- Closes the battery tower on a welding robot's base and carries the battery board on its underside, so both come off together.
- Datum: centre of the tower's top face. The rim is 89 × 141 mm round a 64 × 108 mm opening.
- Four M5 threads in the rim, at ±34 and ±61 mm.
- Between rim and lid: an NBR gasket, held at 1.6 mm by spacers.
- Board: 100 × 54 × 1.6 mm, long side along the tower's long side, with 3.2 mm holes at ±46 and ±23 mm. It needs 8 mm free above it; its cells hang down into the tower.
- Splashes and weld spatter, IP54. No hole may lead inside.
- 300 a year.

The board and the space over it take 9.6 mm, so I give the lid a pocket 12 mm deep. At 104 × 58 mm it leaves 2 mm along the board's sides, and 0.3 mm at its square corners. A flat plate thick enough for that would be heavy at the edge, so the lid is an 8 mm flange, 86 × 138 mm, with a hood rising to 26 mm.

The hood leaves 14 mm of metal over the pocket. The board's four M3 threads are 8 mm deep, and their drill points stop almost 4 mm below the top, so they stay blind. The hood is 68 × 112 mm with 12 mm corners, which leaves the four M5 screw heads room on the flange.

I mill it from 6061 block: the underside with its pocket and threads, then the top. For 300 a year that needs no casting pattern, and the sealing face comes out flat. A 2 mm chamfer breaks the hood's top edge, and the lid is painted.

The model, in CadQuery:

```python
"""Battery lid. Its underside is z = 0, and stands 1.6 mm above the centre of the tower's top face; y runs along the tower's long side."""

import cadquery as cq

PITCH = {3: 0.5}
TAP_DRILL = {3: 2.5}
CLEAR = {5: 5.5}

TOWER_LENGTH, TOWER_WIDTH = 92, 144
LID_HEIGHT = 26
LID_FLANGE = 8
BOARD_LENGTH = 100
BOARD_WIDTH = 54
BOARD_HOLES = 92, 46
LID_THREADS = 68, 122

LID_EDGE = 2
LID_POCKET = 12
BOARD_THREADS = 8


def oblong(length, width, r, height):
    return cq.Workplane("XY").rect(length, width).extrude(height).edges("|Z").fillet(r)


flange = (
    oblong(TOWER_LENGTH - 6, TOWER_WIDTH - 6, 11, LID_FLANGE)
    .faces(">Z")
    .workplane(origin=(0, 0, LID_FLANGE))
    .rarray(*LID_THREADS, 2, 2)
    .hole(CLEAR[5])
)
hood = oblong(68, 112, 12, LID_HEIGHT).faces(">Z").edges().chamfer(LID_EDGE)
pocket = oblong(BOARD_WIDTH + 4, BOARD_LENGTH + 4, 6, LID_POCKET)

core = TAP_DRILL[3]
drilled = BOARD_THREADS + 3 * PITCH[3]
thread = (
    cq.Workplane("XZ")
    .polyline([
        (0, 0),
        (3 / 2, 0),
        (3 / 2, BOARD_THREADS),
        (core / 2, BOARD_THREADS),
        (core / 2, drilled),
        (0, drilled + 0.3 * core),
    ])
    .close()
    .revolve(360, (0, 0, 0), (0, 1, 0))
    .val()
)
board_threads = (
    cq.Workplane("XY", origin=(0, 0, LID_POCKET))
    .rarray(BOARD_HOLES[1], BOARD_HOLES[0], 2, 2)
    .eachpoint(lambda spot: thread.moved(spot), True)
)

lid = flange.union(hood).cut(pocket).cut(board_threads)

result = lid
```
